This is the housing of a motor's four-pole power plug, sealed to IP65. X runs toward the cable from the screw line, Z up from the motor's face.
- Socket: flange X -9.85 to 2.25, 14.1 mm wide, top at Z 1.8; shroud 4.3 x 11.1 mm round X -6.2, top at Z 6.
- Two M2 screws at Y ±5.6, in 3.1 mm nuts with tops at Z 3, which stop the shell. A 1.5 mm gasket lies on the flange.
- Contact insert: 3 x 9.8 mm, its corner toward -X and -Y cut by 0.9 mm, at X -6.2, top at Z 10.7.
- Cable: 7 mm, axis at Z 6.5; four 1.4 mm cores pass between the screws.
- Grommet 8.8 mm across and a ferrule flange: 2.6 mm together.
- Cable clamp, welded on at X 6.2: 16.6 mm wide, top at Z 12, two tongues 1.6 x 6.6 x 2.2 mm at Y ±6.4, Z 5.5.
- Height limit 16 mm. One mould slide. 30,000 a year.

Two directions are enough to form this shape: the core from below makes the chamber, and the single slide makes the cable's bore. It is moulded in flame-retardant PBT with 30% glass, which stays stiff beside a warm motor.

Underneath, a recess takes flange and gasket, and its roof at Z 3 lands on the nuts. The gasket is then pressed from 1.5 to 1.2 mm and no further. The skirt ends 0.4 mm above the motor, so it can't touch first.

The chamber is wide round the socket, with 0.15 mm about the shroud at Z 3 and, through the draft, 0.1 mm at the shroud's top, and narrows between the screws to leave a land for the gasket. A keyed pocket, 0.4 mm deep in the 1.4 mm roof, places the insert. The screws sit on ledges at Z 8.8, below the 11.7 mm top.

In the neck the bore steps from 4.6 mm for the cores to 7.2 for the jacket and 8.8 for the grommet. Slots beside it take the clamp's tongues. A raised pad on each side brings the width to 17.6 mm.

The model, in CadQuery:

```python
"""Power plug shell."""

import math
import cadquery as cq

BOND = 0.02
BOARD_HOLE_D = 2.2
COVER_DRAFT = 0.5
PLUG_WALL, PLUG_DRAFT = 1.4, 1
CABLE_H = 6.5
PLUG_GASKET_ROOM = 1.2
PLUG_LIP = 0.85
CAP_LIFT = 0.4  # the clamps and the power plug's skirt stand clear of the motor
POWER_REAR, POWER_W, POWER_H = -10.8, 16, 11.7
POWER_LEDGE = -3
POWER_NECK = (2.6, 6.2)
POWER_NECK_SECTION = (16.6, 12, 3.5)  # wide, high, round of the top edges
POWER_LATCH = (17.6, 8.3, 1.6)  # a pad on each side of the neck: across both, high, long of its ramp
POWER_SCREW_Y = 5.6
POWER_SCREW_SEAT = 8.8
POWER_CABLE_D = 7
BUSH_WALL = 0.9
BUSH_L = 2
FERRULE_FLANGE = 0.6
TONGUE_SPOTS, TONGUE = [(6.4, -1), (-6.4, -1)], (1.6, 6.6, 2.2)
POWER_CONTACTS = (-6.2, 3, 9.8)  # the insert: middle, long, wide
SOCKET_FLOOR = 1.8
SHROUD_WALL, SHROUD_PLAY, KEY_CORNER = 0.6, 0.05, 0.9
CONTACTS_POCKET = 0.4
POWER_FLANGE_END = 3.2
CORE_WAY_D, CORE_WAY_X, CORE_WAY_H = 4.6, (-1.8, 0.4), 7.8
BUSH_BORE = BUSH_L + FERRULE_FLANGE
POWER_LAND = SOCKET_FLOOR + PLUG_GASKET_ROOM


def rounded_rect(length, width, corner):
    return cq.Sketch().rect(length, width).vertices().fillet(corner)


def hood(x0, x1, width, height, corner, edge, z=0):
    """A drafted block with rounded corners and a rounded top."""
    block = (
        cq.Workplane("XY", origin=((x0 + x1) / 2, 0, z))
        .placeSketch(rounded_rect(x1 - x0, width, corner))
        .extrude(height, taper=PLUG_DRAFT)
    )
    if edge:
        block = block.faces(">Z").edges().fillet(edge)
    return block


def across(x):
    """Across the cable, about its axis."""
    return cq.Workplane("YZ", origin=(x, 0, CABLE_H))


def neck_block(x0, x1, width, height, edge):
    lean = height * math.tan(math.radians(PLUG_DRAFT))
    return (
        across(x0)
        .polyline([
            (-width / 2, -CABLE_H),
            (width / 2, -CABLE_H),
            (width / 2 - lean, height - CABLE_H),
            (lean - width / 2, height - CABLE_H),
        ])
        .close()
        .extrude(x1 - x0)
        .edges(">Z and |X")
        .fillet(edge)
        .faces("<X")
        .edges("not <Z")
        .fillet(1)
    )


POWER_FOOT = (POWER_REAR, POWER_FLANGE_END, POWER_W, 2.2)  # from, to, wide, corner


def foot_block(x0, x1, width, corner, inset, height):
    return (
        cq.Workplane("XY", origin=((x0 + x1) / 2, 0, 0))
        .placeSketch(rounded_rect(x1 - x0 - 2 * inset, width - 2 * inset, corner - inset))
        .extrude(height)
    )


def shroud_size(contacts, play=0):
    return [size + 2 * (SHROUD_PLAY + SHROUD_WALL + play) for size in contacts[1:]]


def contacts_pocket(contacts, height):
    """In the shell's roof; it places the insert. One corner is cut off, so that it fits one way only."""
    x, length, width = contacts
    x0, x1, y = x - length / 2, x + length / 2, width / 2
    return (
        cq.Workplane("XY", origin=(0, 0, height - PLUG_WALL + CONTACTS_POCKET))
        .polyline([(x0 + KEY_CORNER, -y), (x1, -y), (x1, y), (x0, y), (x0, KEY_CORNER - y)])
        .close()
        .offset2D(BOND, "intersection")
        .extrude(-1)
    )


CHAMBER_L, CHAMBER_W = shroud_size(POWER_CONTACTS, 0.15)
CHAMBER_X = (POWER_CONTACTS[0] - CHAMBER_L / 2, POWER_CONTACTS[0] + CHAMBER_L / 2)
POWER_SCREW_SPOTS = [(0, POWER_SCREW_Y), (0, -POWER_SCREW_Y)]
POWER_JACKET_END = POWER_NECK[1] - BUSH_BORE - 0.3


def power_opening():
    """Inside the power plug's gasket: wide round the socket, so that all four cores leave straight, and narrow between the screws."""
    side = [*((x, CHAMBER_W / 2) for x in CHAMBER_X), *((x, CORE_WAY_D / 2 + 0.3) for x in CORE_WAY_X)]
    points = [*((x, -y) for x, y in side), *side[::-1]]
    return cq.Sketch().polygon([*points, points[0]]).vertices().fillet(0.5)


def power_room():
    """The hollow under the power plug: a recess for the socket's flange and the gasket, a chamber for the contacts, and a vault over the cores."""
    roof = POWER_H - PLUG_WALL - POWER_LAND
    return (
        cq.Workplane("XY", origin=(0, 0, POWER_LAND))
        .placeSketch(power_opening())
        .extrude(CORE_WAY_H - POWER_LAND, taper=PLUG_DRAFT)
        .union(hood(*CHAMBER_X, CHAMBER_W, roof, 0.5, 0.3, POWER_LAND))
        .union(hood(POWER_CONTACTS[0], CORE_WAY_X[1], CORE_WAY_D + 0.6, roof, 0.5, 0.3, POWER_LAND))
        .union(contacts_pocket(POWER_CONTACTS, POWER_H))
        .union(foot_block(*POWER_FOOT, PLUG_LIP, POWER_LAND))
    )


(start, end), (latch_w, latch_h, ramp) = POWER_NECK, POWER_LATCH

side = [(start - 0.5, POWER_W / 2 - 0.3), (start + ramp, latch_w / 2), (end + 1, latch_w / 2)]
latch = (
    cq.Workplane("XY")
    .polyline([*((x, -y) for x, y in side), *side[::-1]])
    .close()
    .extrude(latch_h, taper=PLUG_DRAFT)
)

shell = (
    hood(POWER_REAR, end - 0.5, POWER_W, POWER_SCREW_SEAT, 2.2, 0)
    .union(hood(POWER_REAR, POWER_LEDGE, POWER_W, POWER_H, 2.2, 1.8))
    .union(hood(POWER_REAR + 2, end - 0.5, 2 * (POWER_SCREW_Y - 2), POWER_H, 2.2, 1.2))
    .union(neck_block(start, end, *POWER_NECK_SECTION))
    .union(latch)
)

# trimmed flat at the cable end and at the foot
shell = shell.intersect(
    cq.Workplane("XY", origin=(end - 30, 0, CAP_LIFT)).box(30, 30, 20, centered=(False, True, False))
)
shell = shell.cut(power_room())

# screw holes, widening towards the foot
screw_l = POWER_SCREW_SEAT - POWER_LAND
screw_hole = cq.Solid.makeCone(
    BOARD_HOLE_D / 2 + screw_l * math.tan(math.radians(COVER_DRAFT)), BOARD_HOLE_D / 2, screw_l
)
shell = shell.cut(
    cq.Workplane("XY", origin=(0, 0, POWER_LAND))
    .pushPoints(POWER_SCREW_SPOTS)
    .eachpoint(lambda loc: screw_hole.moved(loc))
)

# the way of the cores, the cable's jacket, and the bush with its tongues
for d, reach in (
    (CORE_WAY_D, CORE_WAY_X[1] - 0.5),
    (POWER_CABLE_D + 0.2, POWER_JACKET_END),
    (POWER_CABLE_D + 2 * BUSH_WALL, end - BUSH_BORE),
):
    shell = shell.cut(across(end).circle(d / 2).extrude(reach - end))
shell = shell.cut(
    across(end)
    .pushPoints(TONGUE_SPOTS)
    .rect(TONGUE[0] + 0.1, TONGUE[1] + 0.1)
    .extrude(-BUSH_BORE)
    .edges("|X")
    .fillet(0.55)
)

result = shell
```
